A small camera looks out from the top of a crane's forearm, level and square to the arm. This part carries it.

- Datum: the midpoint between two M4 threads in the forearm's flat roof. The threads are 56 mm apart, in a line along the arm.
- The camera is 29 mm square, 38 mm long and weighs 70 g. Its back has two M4 threads, 18 mm apart, in a level line.
- The middle of its back sits 21 mm above the roof and 19 mm from the datum, on the side that it looks towards.
- It must keep its aim when the arm starts and stops, and after a knock of 50 N on the lens.
- Splashes of mortar, cleaned off by hand.
- 20 a year.

One bend is enough: a foot on the roof and an upright plate behind the camera. I cut it by laser from 2 mm mild steel, fold it and powder coat it black.

The bracket is 90 mm wide, 17 mm past each roof screw, so the fold is long and stiff. The worst knock comes from below: 50 N on the lens, 57 mm from the line of the roof screws, gives 50 × 57 / (81 × 2² / 6) = 53 MPa at their holes. That is far below the steel's 235, so the plate springs back and the aim stays.

The upright is 36 mm high and just covers the camera's back. Two 4.5 mm holes, 21 mm up, take its screws. The foot runs away from the camera, and its own 4.5 mm holes lie 17 mm behind the upright, where a key reaches them from above. The upper corners are rounded to 7 mm for the hands that clean it.

CAD program (build123d, mm):

```python
"""Camera bracket. The roof is at z = 0 and the camera looks along -Y; the datum, midway between the roof's threads, lies at (0, 6, 0)."""

from build123d import *

PY = (0, 1, 0)
UP = (0, 0, 1)
ON_BASE = (Align.CENTER, Align.CENTER, Align.MIN)
CUT = Mode.SUBTRACT


def level(points, z):
    return [(x, y, z) for x, y in points]


CLEAR = {3: 3.4, 4: 4.5, 5: 5.5, 6: 6.6, 8: 9, 10: 11, 12: 13.5, 14: 15.5}
THIN_T = 2
CAMERA_HOLES = [(-9, 0), (9, 0)]
CAMERA_BRACKET_W = 90
CAMERA_BRACKET_HOLES = [(-28, 6), (28, 6)]


def aim(point, way):
    return Plane(origin=point, z_dir=way).location


def rounds(d, points, way, length, mode=Mode.ADD):
    with Locations(*[aim(p, way) for p in points]):
        Cylinder(d / 2, length, align=ON_BASE, mode=mode)


def holes(d, points, way, depth):
    rounds(d, points, way, depth, CUT)


def folded(line, t, plane, radius=None):
    """The section of a sheet whose middle follows the line, with square bends; their inside radius is one thickness unless given."""
    radius = radius or t
    line = [Vector(p) for p in line]
    ways = [(b - a).normalized() for a, b in zip(line, line[1:])]
    lefts = [Vector(-w.Y, w.X) * (t / 2) for w in ways]
    shifts = [lefts[0], *(a + b for a, b in zip(lefts, lefts[1:])), lefts[-1]]
    with BuildSketch(plane, mode=Mode.PRIVATE) as section:
        Polygon(*[p + s for p, s in zip(line, shifts)], *[p - s for p, s in zip(line, shifts)][::-1], align=None)
        for p, s, a, b in zip(line[1:], shifts[1:], ways, ways[1:]):
            inward = s if a.cross(b).Z > 0 else -s
            fillet(section.vertices().sort_by_distance(p + inward)[0], radius)
            fillet(section.vertices().sort_by_distance(p - inward)[0], radius + t)
    return section.sketch


t = THIN_T
with BuildPart() as bracket:
    extrude(folded([(16, t / 2), (-12, t / 2), (-12, 36)], t, Plane.YZ), CAMERA_BRACKET_W / 2, both=True)
    fillet(bracket.edges().filter_by(Axis.Y).group_by(Axis.Z)[-1], 7)
    holes(CLEAR[4], level(CAMERA_BRACKET_HOLES, 0), UP, t)
    holes(CLEAR[4], [(x, -12 - t / 2, 21) for x, _ in CAMERA_HOLES], PY, t)

result = bracket.part
```
